Ten times a year we need the negative conductor between a small flying robot and the light cell above it, and this conductor also holds up half of the cell's 10 mg. Taking its foot as x = y = 0 and heights from the floor, it is glued upright to a post from z = 8.2 to 11.7 mm, has the power board's 0.1 mm feed wire soldered to its side near the foot, up to z = 8.4 mm, and is soldered along an upright contact from z = 29.1 to 32.0 mm, whose line stands 2 mm over in x and 2 mm over in y so that the robot balances. It carries 35 mA at 7 V, and the assembler must be able to bend it a little by hand to trim the balance.

One wire can do both jobs. Copper solders easily and stays where it is bent, which the trimming needs. At 0.1 mm diameter, some 24 mm of it has about 0.05 ohm and drops 2 mV at 35 mA. As a free-standing column over the 17.4 mm between post and cell it would buckle at about π² x 0.57 N mm² / (4 x 17.4²) = 4.6 mN, against 0.05 mN of cell. It weighs about 1.7 mg.

Both ends are straight and upright, to lie flat on the post and along the whole contact. The lean of 2 mm each way is spread over the length from z = 12.2 to 28.2, with a few shallow waves in x. All bends have a 3 mm radius, and the first starts just above the post. The wire is tinned for soldering.

The part in CadQuery (millimetres):

```python
"""Minus wire."""

import cadquery as cq

SPINE_Z = 8.2
SPINE_DEPTH = 1.8
CELL = 2.9
MAST_H = 20
CELL_Z = SPINE_Z + SPINE_DEPTH / 2 + MAST_H  # lower edge
WIRE_D, WIRE_R = 0.1, 3
WIRE_FOOT = 8.2
MAST_LEAN = (2.0, 2.0)  # the wires are bent over by this much in x and y, so that the mass centre lies on the line of lift
MINUS_WAVE = [(0, 12.2), (0.15, 13.4), (-0.4, 15.3), (0.6, 19.3), (0.7, 24.5), (0, 28.2)]


def wire_corners(wave):
    """Upright along its post and along the cell, and leaning in between."""
    (lean_x, lean_y), low, high = MAST_LEAN, wave[0][1], wave[-1][1]
    leaning = [(x + lean_x * (z - low) / (high - low), lean_y * (z - low) / (high - low), z) for x, z in wave]
    return [(0, 0, WIRE_FOOT), *leaning, (lean_x, lean_y, CELL_Z + CELL)]


wave = MINUS_WAVE

path = cq.Wire.makePolygon([cq.Vector(*p) for p in wire_corners(wave)]).fillet(WIRE_R)

result = cq.Workplane("XY", origin=(0, 0, WIRE_FOOT)).circle(WIRE_D / 2).sweep(path)
```
